In a toy gearbox this part takes torque from one gear, passes it to the next and turns a cross axle (4.8 mm across, 1.8 mm arms) that runs right through. With heights from the gearbox underside, the driver has 18 teeth, module 0.6, shift +0.3, and stands 14.7 mm away at 7.3 to 10. The driven gear has 23 teeth, module 0.8, unshifted, 16 mm away on the other side at 10.6 to 13.2. Both are 20° gears.

The bearings are greased ABS bores, 7.1 mm at their outer ends and widening inward at 0.55°: a lower one up to a face at 3.9, and an upper one in a 9.1 mm collar from 10.8 to 15.05 under a ceiling at 13.5. Side walls stand 10.3 mm from the axis, and cover ribs reach height 6. A larger wheel in one piece with the driver turns at 4.5 to 6.7 and comes within 4.68 mm of the axis. Stall brings 0.105 N m in; free speed is 1,800 rpm. Make 50,000 a year, able to hold a hand-fitted axle.

Two gears and a hub in one acetal moulding need no joint to carry the torque. The centre distances fix 31 teeth below and 17 above. The upper teeth work hardest: 0.105 / 0.0068 = 15 N, about 24 MPa at the root over a 2.6 mm face.

The lower wheel has a shift of -0.3 to suit its driver. That keeps its tip radius to 9.72 mm, inside the side walls. It is cored from below to a 1.3 mm web and a 1.3 mm rim, so the section stays even and the teeth shrink evenly.

From above, a groove takes the housing's collar and leaves 1 mm of material under the small gear's roots. Journals of 6.9 mm run with 0.1 mm a side. A shoulder at 4.0 and a ring at 13.4 take thrust.

The cross socket is drafted from its middle toward both ends. Four nibs near each mouth narrow it to 4.72 mm to hold the axle.

CAD program (CadQuery, mm):

```python
"""Fast output gear."""

import math
import cadquery as cq

CROSS_SPAN, CROSS_ARM, CROSS_ROUND = 4.8, 1.8, 0.45  # at the socket's waist
CROSS_LEAD_IN = 0.2
AXLE_GRIP = 0.04  # a side: four nibs behind each mouth close the span to 4.72 and hold an axle with about 10 N
NIB_R, NIB_L, NIB_RAMP, NIB_DEPTH = 0.6, 0.8, 1, 2.6
WALL = 1.3
DRAFT, FINE_DRAFT = 1, 0.55
SIDES = (-1, 1)
MESH_3 = dict(module=0.6, driver=18, wheel=31, shift=0.3, z0=7.3, z1=10)
MESH_4 = dict(module=0.8, driver=17, wheel=23, shift=0, z0=10.6, z1=13.2)
PRESSURE_ANGLE = 20
BACKLASH = 0.07  # taken off each tooth
END_PLAY = 0.1  # at each end of a gear
LEAD_IN = 0.3
GEAR_WEB, GEAR_RIM = 1.3, 1.3
HUB_D = 6.9
HUB_Z0, HUB_Z1, HUB_ROUND = 0.2, 15.5, 0.35
SHOULDER_R, SHOULDER_Z = 4.15, 4
HUB_GROOVE_W, HUB_GROOVE_Z, THRUST_W = 1.35, 10.6, 0.8
SLOW_ANGLE, FAST_CROSS_ANGLE = -18, -32
NOSE_Z = 14.8
CEILING_Z = NOSE_Z - WALL


def lean(length, angle=DRAFT):
    """What a drafted face gives way over that length."""
    return length * math.tan(math.radians(angle))


def root_radius(module, teeth, shift):
    return module * (teeth / 2 + shift - 1.25)


def tip_radius(module, teeth, shift):
    return module * (teeth / 2 + shift + 1)


def driver_of(mesh):
    return mesh["module"], mesh["driver"], mesh["shift"]


def wheel_of(mesh):
    return mesh["module"], mesh["wheel"], -mesh["shift"]


def gear_outline(module, teeth, shift):
    """Involute teeth of standard depth; one tooth points along x."""
    pitch_r, root_r, tip_r = module * teeth / 2, root_radius(module, teeth, shift), tip_radius(module, teeth, shift)
    base_r = pitch_r * math.cos(math.radians(PRESSURE_ANGLE))
    thickness = module * (math.pi / 2 + 2 * lean(shift, PRESSURE_ANGLE)) - BACKLASH

    def involute(r):
        angle = math.acos(min(base_r / r, 1))
        return math.tan(angle) - angle

    def point(r, tooth, side):
        half = thickness / (2 * pitch_r) + involute(pitch_r) - involute(r)
        angle = 2 * math.pi * tooth / teeth + side * half
        return r * math.cos(angle), r * math.sin(angle)

    knee_r = root_r + module / 4  # the root is rounded below the mate's tip
    foot_r = base_r if base_r > knee_r + 0.1 else knee_r
    middle_r = (foot_r + tip_r) / 2
    outline = cq.Workplane("XY").moveTo(*point(knee_r, 0, -1))
    for tooth in range(teeth):
        if foot_r > knee_r:
            outline = outline.lineTo(*point(foot_r, tooth, -1))
        outline = (
            outline.threePointArc(point(middle_r, tooth, -1), point(tip_r, tooth, -1))
            .threePointArc(point(tip_r, tooth, 0), point(tip_r, tooth, 1))
            .threePointArc(point(middle_r, tooth, 1), point(foot_r, tooth, 1))
        )
        if foot_r > knee_r:
            outline = outline.lineTo(*point(knee_r, tooth, 1))
        outline = outline.threePointArc(point(root_r, tooth + 0.5, 0), point(knee_r, tooth + 1, -1))
    return outline.close()


def driver_angle(mesh, wheel_angle):
    """How the driver of a mesh stands when its wheel, on its -x side, stands at that angle."""
    return (180 - (180 + wheel_angle * mesh["wheel"]) / mesh["driver"]) % (360 / mesh["driver"])


FAST_ANGLE = driver_angle(MESH_4, SLOW_ANGLE)


def turned_part(*points):
    """The solid of revolution about z with that (r, z) profile."""
    return cq.Workplane("XZ").polyline(points).close().revolve(360, (0, 0), (0, 1))


def ring_groove(r0, r1, z0, z1):
    """A drafted ring, r0 to r1 at its mouth z0, that reaches to z1."""
    draft = lean(abs(z1 - z0))
    return turned_part((r0, z0), (r1, z0), (r1 - draft, z1), (r0 + draft, z1))


HUB_MIDDLE_Z = (HUB_Z0 + HUB_Z1) / 2


def grip_nib():
    """A short rib along z, with a ramp at each end."""
    half = NIB_L / 2
    return turned_part(
        (0, -half - NIB_RAMP), (NIB_R / 2, -half - NIB_RAMP), (NIB_R, -half),
        (NIB_R, half), (NIB_R / 2, half + NIB_RAMP), (0, half + NIB_RAMP),
    )


def cross_section(z, wider):
    """The outline of the cross at that height, with rounded inner corners."""
    r, arm = (CROSS_SPAN + wider) / 2, (CROSS_ARM + wider) / 2
    end = math.sqrt(r**2 - arm**2)
    tangent = arm + CROSS_ROUND
    middle = tangent - CROSS_ROUND * math.sqrt(0.5)
    cross = cq.Workplane("XY", origin=(0, 0, z)).moveTo(end, -arm)
    for c, s in ((1, 0), (0, 1), (-1, 0), (0, -1)):

        def at(x, y):
            return c * x - s * y, s * x + c * y

        cross = (
            cross.threePointArc(at(r, 0), at(end, arm))
            .lineTo(*at(tangent, arm))
            .threePointArc(at(middle, middle), at(arm, tangent))
            .lineTo(*at(arm, end))
        )
    return cross.close().val()


def cross_socket(turn):
    """The through socket for a cross axle: a lead-in at each mouth, the axle's own size at its waist, and nibs that grip the axle's four edges."""
    sections = []
    for z in (HUB_Z0, HUB_Z0 + LEAD_IN, HUB_MIDDLE_Z, HUB_Z1 - LEAD_IN, HUB_Z1):
        wider = 2 * lean(abs(z - HUB_MIDDLE_Z), FINE_DRAFT) + 2 * CROSS_LEAD_IN * (z in (HUB_Z0, HUB_Z1))
        sections.append(cross_section(z, wider))
    socket = cq.Workplane(obj=cq.Solid.makeLoft(sections, True))
    nib = grip_nib().val()
    for z in (HUB_Z0 + NIB_DEPTH, HUB_Z1 - NIB_DEPTH):
        nibs = (
            cq.Workplane("XY", origin=(0, 0, z))
            .polarArray(CROSS_SPAN / 2 - AXLE_GRIP + NIB_R, 0, 360, 4)
            .eachpoint(lambda loc: nib.moved(loc), True)
        )
        socket = socket.cut(nibs)
    return socket.rotate((0, 0, 0), (0, 0, 1), turn)


def output_hub(web_z):
    """Both journals of an output, and the shoulder that rises from the cover's collar to the gear's web."""
    r = HUB_D / 2
    hub = turned_part(
        (0, HUB_Z0), (r, HUB_Z0), (r + lean(SHOULDER_Z - HUB_Z0, FINE_DRAFT), SHOULDER_Z),
        (SHOULDER_R, SHOULDER_Z), (SHOULDER_R + lean(web_z - SHOULDER_Z, FINE_DRAFT), web_z),
        (r + lean(HUB_Z1 - web_z, FINE_DRAFT), web_z), (r, HUB_Z1), (0, HUB_Z1),
    )
    return hub.edges("<Z or >Z").fillet(HUB_ROUND)


def thrust_ring():
    """The ring on top of an output gear that runs against the housing's ceiling."""
    return (
        cq.Workplane("XY", origin=(0, 0, MESH_4["z1"]))
        .circle(HUB_D / 2 + HUB_GROOVE_W + THRUST_W)
        .extrude(CEILING_Z - END_PLAY - MESH_4["z1"])
    )


def hub_groove():
    """The room for the housing's collar round an output's upper journal; it keeps that bearing's grease."""
    r, depth = HUB_D / 2 + HUB_GROOVE_W, CEILING_Z - END_PLAY - HUB_GROOVE_Z
    top = HUB_GROOVE_Z + depth
    return turned_part((0, HUB_GROOVE_Z), (r - lean(depth), HUB_GROOVE_Z), (r, top), (0, top))


def make_fast_output_gear():
    wheel, z0, z1 = wheel_of(MESH_3), MESH_3["z0"], MESH_3["z1"]
    return (
        gear_outline(*wheel).extrude(z1 - z0).translate((0, 0, z0))
        .union(gear_outline(*driver_of(MESH_4)).extrude(MESH_4["z1"] - z1).translate((0, 0, z1)))
        .union(thrust_ring())
        .cut(ring_groove(HUB_D / 2, root_radius(*wheel) - GEAR_RIM, z0, z1 - GEAR_WEB))
        .cut(hub_groove())
        .union(output_hub(z1 - GEAR_WEB))
        .cut(cross_socket(FAST_CROSS_ANGLE - FAST_ANGLE))
    )


result = make_fast_output_gear()
```
